- The fixed half of a joint that lets a drone's front rotor arm come off for transport.
- Datum: the parting plane; distances run aft along the boom.
- Boom tube: carbon, 25 mm outside, 23 mm bore, starting at 10 mm. A 2.1 mm notch in its upper side takes a 2 mm pin at 16.5 mm.
- Arm: a 22.9 mm spigot, 35 mm long, with a 28 mm flange that seats on the parting plane. A 3 mm key stands out to the right at 7.5 mm, to 13.8 mm radius.
- Hand nut: M30 x 1.5, reaching back to 11 mm.
- The fairing behind starts at 22.1 mm and is 33 mm across.
- The arm's electrical plug meets its socket 5.4 mm before the arm is home.
- Load: 67 N of thrust, 278 mm ahead.
- The rotor's angle must repeat within 0.5°.
- The right and left front rotors each lean 7° outward and turn opposite ways, so their arms must not be swapped.
- 160 a year.

A thread that is opened at every trip, on a thin tube, calls for metal. I turn the collar from 6061 bar in two chuckings and anodise it.

The rear 12 mm is bored 25.1 mm and bonded over the boom tube. A pin in the tube's notch sets its angle before the glue cures. The front 10 mm is bored 23 mm to guide the spigot and carries the M30 thread. A relief behind the thread lets the tool and the nut run out. The body's 33 mm diameter continues the fairing's.

The relief leaves the thinnest wall, 1.25 mm. Even if the collar alone took 67 x 0.278 = 18.6 N m there, the stress would be about 29 MPa, and the spigot inside shares the load.

The keyway is 3.1 mm wide and 9.3 mm long. Its play at the key is about ±0.2°, and the spigot's 0.1 mm of play in the bore doubles that to ±0.4°. Two fittings could then differ by 0.8°, which is over the 0.5° allowed, so the arm must be held turned the way the nut tightens, against the same side of the keyway each time. The spigot's play then leaves 0.1 / 13.8, or 0.4°. The key's middle enters 2 mm before the plug meets its socket, so the contacts always meet in line.

The keyway also tells the two arms apart. If it faced right on both booms, a swapped arm would go home and its propeller would be driven backwards, so on the left boom it faces left. Both tubes have their notch in the upper side, so the collar has two pin holes, opposite each other, and sits half a turn round on the left boom. The pin goes into the hole that is then on top, and glue fills the other. As either hole would take the pin, each boom's own arm is tried in the collar before it is glued.

I ask the arm's designer to turn the left arm's spigot half round too, by moving the 2.1 mm notch for its pin to the lower side of the arm's tube. The key then stands out to the left, still at 7.5 mm, and the plug turns with it; I ask for the socket in the left boom to be turned to match. A swapped arm then goes in only upside down, which nobody can overlook. All 160 collars a year stay alike.

The model, in CadQuery:

```python
"""Collar socket. The parting plane is z = 0; Z points forward, so the collar runs aft along -Z; X points right and -Y up on the right boom, left and down on the left one."""

import cadquery as cq

BOOM_TUBE = (25, 23)
COLLAR_D = 33
COLLAR_THREAD = (30, 1.5)
COLLAR_LENGTH = 22
COLLAR_SEAT = 10
THREAD_LENGTH = 10
COLLAR_RELIEF = (27.6, 3.15)
KEYWAY = (3.1, 9.3)
CLOCK_HOLE = 1.98
COLLAR_CLOCK_Z = -16.5

thread, bore, seat = COLLAR_THREAD[0] / 2, BOOM_TUBE[1] / 2, BOOM_TUBE[0] / 2 + 0.05
relief, ring = COLLAR_RELIEF[0] / 2, -THREAD_LENGTH - COLLAR_RELIEF[1]

# M30 x 1.5
part = (
    cq.Workplane("XZ")
    .polyline([
        (bore + 0.5, 0),
        (thread - 1, 0),
        (thread, -1),
        (thread, -THREAD_LENGTH),
        (relief, -THREAD_LENGTH),
        (relief, ring),
        (COLLAR_D / 2, ring),
        (COLLAR_D / 2, -COLLAR_LENGTH),
        (seat + 0.5, -COLLAR_LENGTH),
        (seat, -COLLAR_LENGTH + 0.5),
        (seat, -COLLAR_SEAT),
        (bore, -COLLAR_SEAT),
        (bore, -0.5),
    ])
    .close()
    .revolve(360, (0, 0), (0, 1))
)

# keeps the motor's cant
keyway = (
    cq.Workplane("XY", origin=(0, 0, -KEYWAY[1]))
    .box(20, KEYWAY[0], KEYWAY[1], centered=(False, True, False))
)
part = part.cut(keyway)

# through both walls: the pin goes in at -Y for the right boom, at +Y for the left
clock_hole = (
    cq.Workplane("XZ", origin=(0, 0, COLLAR_CLOCK_Z))
    .circle(CLOCK_HOLE / 2)
    .extrude(20, both=True)
)
part = part.cut(clock_hole)

result = part
```
